The user cranks a gauge's handwheel by this small grip, which must spin freely in the fingers. It runs on a fixed sleeve, 4.46 mm in diameter, that stands 12 mm out of the wheel's face. An M3 screw holds the sleeve, and its head, 5.6 mm across and 2.4 mm high, sits on the sleeve's end and keeps the grip on. The flat land on the wheel's face is 10.8 mm wide and centred on the sleeve. Cranking takes up to 5 N, by hands that are often oily. Make 3,000 a year.

The grip needs a smooth running bore, a shoulder for the screw head to retain, and a surface that stands up to oily hands. I turn it from free-cutting brass and nickel-plate the outside.

The bore is 4.5 mm, which gives 0.04 mm of play on the sleeve. A recess 6 mm across and 3 mm deep takes the screw head below the end, so the fingers don't feel it. That leaves 11.8 mm of bore on a 12 mm sleeve, so the screw clamps the sleeve and the grip keeps 0.2 mm of end float. The outside is 9.5 mm across, which stays on the wheel's flat land and leaves 1.75 mm of wall round the recess. The length is 14.8 mm, enough for two fingertips, with 0.6 mm chamfers.

CAD program (OpenSCAD, mm):

```openscad
// Handle.

$fn = 96;

HANDLE_BORE = 4.5;
HANDLE_RECESS = [6, 3];  // diameter, depth
HANDLE = [[9.5, 14.8]];  // diameter, length

diameter = HANDLE[0][0];
length = HANDLE[0][1];
chamfer = 0.6;
eps = 0.01;

module handle() {
    difference() {
        rotate_extrude()
            polygon([
                [0, 0],
                [diameter / 2 - chamfer, 0],
                [diameter / 2, chamfer],
                [diameter / 2, length - chamfer],
                [diameter / 2 - chamfer, length],
                [0, length]
            ]);

        translate([0, 0, -eps])
            cylinder(d = HANDLE_BORE, h = length + 2 * eps);

        translate([0, 0, length - HANDLE_RECESS[1]])
            cylinder(d = HANDLE_RECESS[0], h = HANDLE_RECESS[1] + eps);
    }
}

handle();
```
